Four of these links make the toggle that closes a hand-operated heat press, so 1,200 are needed a year. Each joins two 12 mm hardened pins 24 mm apart and swings through 62° at every press. At the rated clamp force a link carries 2.5 kN in compression. Two links lie side by side in a gap of 16.9 mm between the ram and the frame. The ram's pin carries a clip of 18.5 mm outside diameter in the upper link's plane; with the press open, the clip's centre is 20.8 mm from the line through that link's eyes. One link also works the timer's switch: in the locked position the free plunger's tip stands 10.3 mm from the axis of the link's lower pin, trips when pressed in by 1.2 mm and bottoms at 2.2 mm. The pivots run warm and get little oil.

Poorly oiled pivots call for bushes, so each eye is reamed to 14 mm for a PTFE-lined bronze bush of 12 mm bore. The pressure on it is 2,500 / (12 × 8) = 26 MPa.

Two links and their running gaps must share 16.9 mm, which makes each 8 mm thick. The switch sets the eye's outside: a radius of 12 mm presses the plunger in by 1.7 mm, midway between tripping and bottoming. That leaves 5 mm of steel round the bush. Straight sides 24 mm apart would foul the clip on the ram's pin by 0.5 mm. The waist between the eyes is therefore 18 mm wide, which clears the clip by 2.5 mm, and sees 2,500 / (18 × 8) = 17 MPa.

The link is laser cut from S355, with the eyes cut small, bored to pitch and then reamed to size, since the pitch sets where the toggle locks. Tumbling takes off the burrs before zinc plating. All four are the same piece.

The part in CadQuery (millimetres):

```python
"""Link."""

import cadquery as cq

LINK = 24
LINK_W = 24
LINK_WAIST = 18
LINK_T = 8

LINK_BUSH_D, LINK_EYES = 14, [(0, 0), (LINK, 0)]  # seats for 12 x 14 wrapped bushes

result = cq.Workplane("XY").center(LINK / 2, 0).slot2D(LINK + LINK_WAIST, LINK_WAIST).extrude(LINK_T)
for eye in LINK_EYES:
    result = result.union(cq.Workplane("XY").moveTo(*eye).circle(LINK_W / 2).extrude(LINK_T))

result = (
    result.edges("|Z")
    .edges(cq.selectors.BoxSelector((0, -LINK_W, 0), (LINK, LINK_W, LINK_T)))
    .fillet(3)
    .faces(">Z")
    .workplane(origin=(0, 0, 0))
    .pushPoints(LINK_EYES)
    .hole(LINK_BUSH_D)
)
```
